This part closes the rear of a server power supply's steel housing. Sizes are in mm: x from the middle, y from the housing's front, z from its underside.

- Housing inside: 74.4 wide, z 1.6 to 83.2, ending at y 250. Its holes for M3 countersunk screws are at y 242.5: roof x -9.5, both walls z 53.
- An upright board, 72 wide, has its rear face at y 206.1 and is screwed at z 27 and 73. Plugging in a module pushes it at z 6.4 with up to 60 N; support its foot.
- A second board fills z 8 to 79 up to y 237.7.
- Plug openings, 12 high: 53.4 wide at (0, 71); 19.8 wide at x ±11.5, z 17.5 and 32. Catches, 8 wide, reach 9.5 from centre, upward only at z 32. A status plug needs 7.8 x 16, centred at (29.1, 39.3).
- Server bracket: M3 at x ±31, z 23 and 71.
- Cooling air enters here; fingers must not.
- 30,000 a year.

The cover has to close, breathe and prop a board, and one sheet can do all three. I use 0.8 galvanised steel from a progressive die, which 30,000 a year justifies.

The push at z 6.4 acts 20.6 below the nearest board screws, so the board would bend back there. The cover's foot therefore runs forward along the housing floor, under the second board, and ends in two upturned flanges. They reach z 7 and stand 0.1 behind the first board, near its lower corners.

The side and top flanges are 12 deep and start at y 238, just clear of the second board. Their screws, and the bracket's, go into tapped collars drawn 1 mm out of the sheet, which gives 3.6 turns in place of 1.6.

Whatever the plugs leave free is vented with 4.5 mm square holes at 5.7 pitch. The webs are 1.2, one and a half thicknesses, which a punch can leave flat. Holes that would come too close to a plug opening or a thread are left out.

CAD program (FreeCAD, mm):

```python
"""Rear cover."""

import FreeCAD as App
import Part
from FreeCAD import Vector

T = 0.8  # galvanised sheet; bent at an inside radius of one thickness
BEND = 2 * T  # what a bend takes from an outside face
M3, COLLAR_H = 3, 1  # tapped collars, as high as the hole's metal gives: 3.6 turns of thread
CAGE_W, CAGE_H, CAGE_D = 76, 84, 250
CAGE_IN = CAGE_W / 2 - T
BAY_ZS = (2 * T, 2 * T + 41)
BRACE_X, BRACE_Z, BRACE_YS = 35, 7, (206.2, 222)  # the foot's flanges behind the first board
RELIEF = 1
REAR_FLANGE, REAR_SCREW_Y, REAR_SCREW_X, REAR_SCREW_Z = 12, 242.5, -9.5, 53
REAR_MOUNTS = [(x, z) for x in (-31, 31) for z in (23, 71)]  # M3, for the server's bracket
HEADERS = [(0, 71, 12, -1), *[(x, z, 4, catch) for x in (-11.5, 11.5) for z, catch in ((17.5, -1), (32, 1))]]  # x, z, columns, the way the catch looks; 4.2 pitch
PMBUS, PMBUS_WINDOW = (30, 39.3), (-4.8, 3, -8, 8)  # 1 x 5 at 2.54, with its catch toward the middle
HEADER_PITCH, REAR_VENT, REAR_VENT_PITCH, REAR_VENT_Z, REAR_VENT_COUNT = 4.2, 4.5, 5.7, 42.5, (12, 13)


def rounded(box, r, sides):
    """A box with some edges rounded, each named by the way it lies from the middle."""

    def side(edge):
        offset = edge.CenterOfMass - box.BoundBox.Center
        return tuple((c > 1e-4) - (c < -1e-4) for c in offset)

    return box.makeFillet(r, [edge for edge in box.Edges if side(edge) in sides])


def window(u0, u1, v0, v1, r=0.4):
    """A rectangle between two pairs of edges, through the back sheet."""
    corner = Vector(min(u0, u1), CAGE_D - T, min(v0, v1))
    box = Part.makeBox(abs(u1 - u0), T, abs(v1 - v0), corner)
    return rounded(box, r, [(-1, 0, -1), (-1, 0, 1), (1, 0, -1), (1, 0, 1)])


def block(x, y, z):
    """A box from -x to x, between two depths and two heights."""
    return Part.makeBox(2 * x, y[1] - y[0], z[1] - z[0], Vector(-x, y[0], z[0]))


def bent(outside, inside, sides):
    """Bent sheet between two blocks, with its bends at the given edges."""
    return rounded(outside, BEND, sides).cut(rounded(inside, T, sides))


def collars(body, seats):
    """Tapped M3 collars, drawn inward from seats on the sheet's outside."""
    for origin, outward in seats:
        seat, inward = Vector(*origin), Vector(*outward) * -1
        body = body.fuse(Part.makeCylinder((M3 + T) / 2, T + COLLAR_H, seat, inward))
        body = body.cut(Part.makeCylinder(M3 / 2, T + COLLAR_H, seat, inward))
    return body


REAR_COLLARS = [
    ((REAR_SCREW_X, REAR_SCREW_Y, CAGE_H - T), (0, 0, 1)),
    *[((side * CAGE_IN, REAR_SCREW_Y, REAR_SCREW_Z), (side, 0, 0)) for side in (-1, 1)],
    *[((x, CAGE_D, z), (0, 1, 0)) for x, z in REAR_MOUNTS],
]

foot_z, top_z, front_y = BAY_ZS[0], CAGE_H - T, CAGE_D - REAR_FLANGE
low, high = BAY_ZS[0] + BEND + RELIEF, CAGE_H - T - BEND - RELIEF

# room for each plug and its catch
u0, u1, v0, v1 = PMBUS_WINDOW
plugs = window(PMBUS[0] + u0, PMBUS[0] + u1, PMBUS[1] + v0, PMBUS[1] + v1)
for x, z, columns, catch in HEADERS:
    half = columns * HEADER_PITCH / 2 + 1.5
    plugs = plugs.fuse(window(x - half, x + half, z - 6, z + 6))
    plugs = plugs.fuse(window(x - 4, x + 4, z, z + catch * 9.5))
plugs = plugs.removeSplitter()
mounts = [Part.makeCylinder(M3, T, Vector(x, CAGE_D, z), Vector(0, -1, 0)) for x, z in REAR_MOUNTS]
lands = Part.makeCompound([plugs, *mounts])
vents = []
for i in range(REAR_VENT_COUNT[0]):
    for j in range(REAR_VENT_COUNT[1]):
        x = (i - (REAR_VENT_COUNT[0] - 1) / 2) * REAR_VENT_PITCH
        z = REAR_VENT_Z + (j - (REAR_VENT_COUNT[1] - 1) / 2) * REAR_VENT_PITCH
        corner = Vector(x - REAR_VENT / 2, CAGE_D - T, z - REAR_VENT / 2)
        vent = Part.makeBox(REAR_VENT, T, REAR_VENT, corner)
        if vent.distToShape(lands)[0] > 1.4 * T:
            vents.append(vent)

cover = bent(
    block(CAGE_IN, (front_y, CAGE_D), (low, high)),
    block(CAGE_IN - T, (front_y, CAGE_D - T), (low, high)),
    [(-1, 1, 0), (1, 1, 0)],
)
top_x = CAGE_IN - BEND - RELIEF
cover = cover.fuse(
    bent(
        block(top_x, (front_y, CAGE_D), (high - 1, top_z)),
        block(top_x, (front_y, CAGE_D - T), (high - 1, top_z - T)),
        [(0, 1, 1)],
    )
)
# the foot lies on the floor
foot_x = BRACE_X - BEND - T / 2
cover = cover.fuse(
    bent(
        block(foot_x, (BRACE_YS[1], CAGE_D), (foot_z, low + 1)),
        block(foot_x, (BRACE_YS[1], CAGE_D - T), (foot_z + T, low + 1)),
        [(0, 1, -1)],
    )
)
# its flanges take the push on the first board
cover = cover.fuse(
    bent(
        block(BRACE_X + T / 2, BRACE_YS, (foot_z, BRACE_Z)),
        block(BRACE_X - T / 2, BRACE_YS, (foot_z + T, BRACE_Z)),
        [(-1, 0, -1), (1, 0, -1)],
    )
)
cover = collars(cover.removeSplitter(), REAR_COLLARS)
cover = cover.cut(plugs).cut(vents).removeSplitter()

result = cover
Part.show(result)
```
